The floor of a dredging robot's compartment carries walls whose outline is 720 mm long and 732 wide, with corners cut at 45 degrees by 50 mm in front and 80 behind. Distances run from the middle of the front edge. A dry room, 366 mm wide, reaches from 4 to 408 mm back and meets 5 m of water from below. A valve block, 280 across by 140, sits 170 back with its ports underneath; its M8 threads lie 60 before and behind its centre at 33 and 99 to each side, and 130 to each side at 32 before and behind. Behind the dry room the compartment must flood, drain and take trim weights on M12 bolts 540 and 660 back, 234 to each side. Two 40 mm rails run beneath, 200 to each side. Build 60 a year.

Water at 5 m presses up with 0.05 MPa. As a plain plate over 366 x 404 mm, 5 mm of steel sees roughly 90 MPa, so I take 5 mm S355 and leave the rest of its strength for the cut-outs and the welds.

Everything is a flat laser cut. Under the valve block I open 240 x 100 mm, which leaves a 20 mm sealing land on all sides, with twelve 9 mm holes for its screws. The block itself stiffens the hole.

The wet part gets an opening of 220 x 330 mm with 30 mm corners, from 470 to 690 mm back. It ends 15 mm short of each rail and lets silt fall out. Four 13.5 mm holes take the trim weights. The lower outside edge, where hands grip, has a 0.5 mm chamfer. The silt opening has the same chamfer on its upper and lower edges, because a fitter reaches up through it to place nuts and fittings, and raw laser-cut edges would cut his arm. The lower chamfer leaves 14.5 mm of flat beside each rail; at the rear, where the plate across the rails' ends stands flush with the opening, that plate's weld fills it.

CAD program (build123d, mm):

```python
"""Hull floor. x runs to the rear, with the front edge at x = -90; the underside lies on z = 0."""

from build123d import *

SIDES = (-1, 1)  # left, right
CLEAR = {3: 3.4, 4: 4.5, 5: 5.5, 6: 6.6, 8: 9, 10: 11, 12: 13.5}
EDGE_BREAK = 0.5  # chamfer on the cut edges that a hand meets


def both_sides(points):
    """A half outline, and its mirror image across x back to the start."""
    return [*points, *[(x, -y) for x, y in points[::-1] if y]]


HULL_X = (-90, 630)
HULL_Y = 366
HULL_Z = 300
HULL_CUTS = (50, 80)
HULL_R = 10
FLOOR_T = 5
FLOOR_Z = HULL_Z + FLOOR_T
BAY_OPENING = (490, 220, 330)
TRIM_BOLTS = both_sides([(450, 234), (570, 234)])  # behind the dry room: they hold trim weights on very soft beds
MANIFOLD_X = 80
MANIFOLD_L = 280
MANIFOLD_W = 140
MANIFOLD_LAND = 20
MANIFOLD_SCREWS = [*[(x, s * 60) for x in (-99, -33, 33, 99) for s in SIDES], *[(s * 130, y) for y in (-32, 32) for s in SIDES]]
THIN_GASKET = 2
MANIFOLD_Z = FLOOR_Z + THIN_GASKET
MANIFOLD = Location((MANIFOLD_X, 0, MANIFOLD_Z), (0, 0, -90))


def outline(points, radius=0):
    with BuildSketch() as shape:
        with BuildLine():
            Polyline(*points, close=True)
        make_face()
        if radius:
            fillet(shape.vertices(), radius)
    return shape.sketch


def holes(points, d):
    """Round holes for a sketch."""
    with BuildSketch() as shape:
        with Locations(*points):
            Circle(d / 2)
    return shape.sketch


def plate_edges(plate, sides=(0, -1)):
    """The edges round a plate's underside (0) and its top (-1)."""
    return ShapeList(edge for side in sides for edge in plate.faces().sort_by(Axis.Z)[side].outer_wire().edges())


def hull_outline():
    (x0, x1), (front, rear) = HULL_X, HULL_CUTS
    return outline(both_sides([(x0, HULL_Y - front), (x0 + front, HULL_Y), (x1 - rear, HULL_Y), (x1, HULL_Y - rear)]), HULL_R)


def manifold_joint():
    """The opening under the manifold, and the holes of its screws."""
    with BuildSketch() as shape:
        RectangleRounded(MANIFOLD_L - 2 * MANIFOLD_LAND, MANIFOLD_W - 2 * MANIFOLD_LAND, 10)
        add(holes(MANIFOLD_SCREWS, CLEAR[8]))
    return shape.sketch


with BuildPart() as floor:
    with BuildSketch():
        add(hull_outline())
        with Locations((BAY_OPENING[0], 0)):
            RectangleRounded(*BAY_OPENING[1:], 30, mode=Mode.SUBTRACT)
        with Locations(Pos(0, 0, -MANIFOLD_Z) * MANIFOLD):
            add(manifold_joint(), mode=Mode.SUBTRACT)
        add(holes(TRIM_BOLTS, CLEAR[12]), mode=Mode.SUBTRACT)
    extrude(amount=FLOOR_T)
    chamfer(plate_edges(floor, [0]), EDGE_BREAK)
    under, *_, top = floor.faces().sort_by(Axis.Z)
    chamfer([edge for face in (under, top) for edge in face.inner_wires().sort_by(SortBy.LENGTH)[-1].edges()], EDGE_BREAK)  # the silt opening: a fitter reaches up through it

result = floor.part
```
